Holds a pair of angular contact bearings in the drive block of a ball screw axis.
- Datum: the block's outer face and the screw axis.
- Bearings: outer rings 28 mm in diameter, standing 0.6 mm proud of the face. They must be clamped firmly.
- Block: four M3 threads on a 35 mm circle.
- Turning inside: a 17 mm spacer and a 21 mm locknut, from 0.6 mm to 10.2 mm outside the face.
- Around it: a motor plate with an opening 43 mm high and 46 mm wide, which shifts 1.5 mm each way sideways.
- Load: screw thrust of up to 1,025 N outward, reversing.
- Indoors, dry; 2,000 a year.

The outer rings must stay clamped when the thrust pulls outward. Four M3 screws at 0.5 N m give about 0.5 / (0.2 x 0.003) = 830 N each, 3.3 kN in all, against 1,025 N.

A plain ring does this. It is turned from 6061 bar with its faces square, so that it presses evenly. It rests on the bearings, not on the block, because they stand 0.6 mm proud.

The 23.5 mm bore overlaps the bearings' outside by 2.25 mm and clears the locknut by 1.25 mm. The 42 mm outside covers the screw heads and stays 0.5 mm inside the plate's opening at either end of its shift.

The screws pull 3.5 mm outside the bearings' edge. This twists the 4 mm ring with 3,300 x 3.5 / 2π = 1,840 N mm, which gives about 100 MPa at its bore, well within the alloy.

The part in build123d (millimetres):

```python
"""Retainer: z runs outward along the screw axis from the outer bearing's face, 0.6 mm outside the block's face."""

from build123d import *

CLEAR = {3: 3.4, 4: 4.5, 5: 5.5}
RETAINER_D, RETAINER_BORE, RETAINER_T, RETAINER_CIRCLE = 42, 23.5, 4, 35
UP = (Align.CENTER, Align.CENTER, Align.MIN)


def make_ring(d, bore, length):
    with BuildPart() as ring:
        Cylinder(d / 2, length, align=UP)
        Hole(bore / 2)
    return ring.part


with BuildPart() as retainer:
    add(make_ring(RETAINER_D, RETAINER_BORE, RETAINER_T))
    with PolarLocations(RETAINER_CIRCLE / 2, 4, 45):
        Hole(CLEAR[3] / 2)

result = retainer.part
```
